A small motor in a toy quadcopter drives a 54-tooth gear, and must turn six times as fast as it. I need the pinion, 800,000 a year.

Measure from the motor's front face along its shaft. The shaft is 1 mm thick and ends at 4 mm. A nose 2.5 mm wide stands 0.5 mm out of the face and must not be touched. The gear is nylon, module 0.3, 20° pressure angle, profile shift -0.25, with a tip radius of 8.32 mm. Its axis is 9.5 mm from the motor's, and its teeth lie between 1.6 and 3.6 mm from the face; in flight they move up to 0.4 mm toward the motor.

At full power the pinion carries 0.92 mN m, losses left out, at 31,800 rpm. The motor is fitted with the pinion on, through a 4.4 mm hole, and slides into mesh endwise. No glue.

Fifty-four teeth at six to one leave nine. Nine standard teeth at 20° would be undercut, so I shift the profile out by 0.4. Together with the gear's -0.25 that opens the standard centres of 9.45 mm by nearly 0.05, which suits the 9.5 mm given.

The tip diameter is 3.36 mm, which passes the 4.4 mm hole. Between bore and tooth root 0.6 mm of material is left.

The tooth force is 0.92 / 1.35 = 0.68 N, light enough for nylon (PA6). Moulding gives the teeth straight from a wire-cut insert, with no cutting afterwards.

The bore is 0.95 mm, pressed on the 1 mm shaft, with a lead-in on the motor's side. At 2.9 mm long, the pinion ends flush with the shaft and starts 1.1 mm from the face, clear of the nose by 0.6. That covers the gear in both its end positions. The teeth are chamfered at the free end, to slide into mesh.

The part in build123d (millimetres):

```python
"""Pinion. z = 0 is its free end, 4 mm from the motor's face, and +z points toward the motor."""

import math
from functools import cache
from build123d import *

DRAFT = 0.7
MODULE = 0.3
PINION_TEETH = 9
BACKLASH = 0.025
PINION_TIP = 1.68
MOTOR_SHAFT = 1
PINION_H = 2.9
PRESS = 0.05
LEAD_IN = 0.3


def steps(a, b, count):
    return [a + (b - a) * k / count for k in range(count + 1)]


def polar(r, angle):
    return r * math.cos(math.radians(angle)), r * math.sin(math.radians(angle))


def post(x, y, root, tip, d, draft=DRAFT):
    """A boss, peg or core pin: d across at its tip, and drafted toward its root."""
    at = Plane((x, y, tip), x_dir=(0.8, 0.6, 0), z_dir=(0, 0, math.copysign(1, root - tip)))
    high = abs(root - tip)
    return Solid.make_cone(d / 2, d / 2 + high * math.tan(math.radians(draft)), high, at) if draft else Solid.make_cylinder(d / 2, high, at)


def mouth(x, y, z, inward, d):
    """The lead-in of a hole that starts at z and runs up (1) or down (-1)."""
    return post(x, y, z - inward * 0.01, z + inward * LEAD_IN, d, 40)


def teeth(count, shift, tip):
    """The outline of an involute gear of 20 degrees, with a tooth on +x."""
    pitch, pressure = MODULE * count / 2, math.radians(20)
    base, root = pitch * math.cos(pressure), pitch - MODULE * (1.25 - shift)
    involute = lambda a: math.tan(a) - a
    thick = MODULE * (math.pi / 2 + 2 * shift * math.tan(pressure)) - BACKLASH
    half = lambda r: math.degrees(thick / (2 * pitch) + involute(pressure) - involute(math.acos(min(base / r, 1))))
    start = max(base, root)
    with BuildSketch() as outline:
        with BuildLine():
            for a in steps(0, 360, count)[:-1]:
                for s in (1, -1):
                    ThreePointArc(*[polar(r, a + s * half(r)) for r in steps(start, tip, 2)])
                    if start > root:
                        Line(polar(root, a + s * half(start)), polar(start, a + s * half(start)))
                Line(polar(tip, a - half(tip)), polar(tip, a + half(tip)))
                Line(polar(root, a + half(start)), polar(root, a + 360 / count - half(start)))
        make_face()
    return outline.sketch


@cache
def make_pinion():
    with BuildPart() as pinion:
        extrude(teeth(PINION_TEETH, 0.4, PINION_TIP), amount=PINION_H)
        with BuildSketch(Plane.XZ):  # the teeth's ends are chamfered, to slide into mesh
            Polygon((PINION_TIP - 0.5, 0), (PINION_TIP + 0.1, 0), (PINION_TIP + 0.1, 0.7), align=None)
        revolve(axis=Axis.Z, mode=Mode.SUBTRACT)
        Hole((MOTOR_SHAFT - PRESS) / 2)
        add(mouth(0, 0, PINION_H, -1, MOTOR_SHAFT - PRESS), mode=Mode.SUBTRACT)
    return pinion.part


result = make_pinion()
```
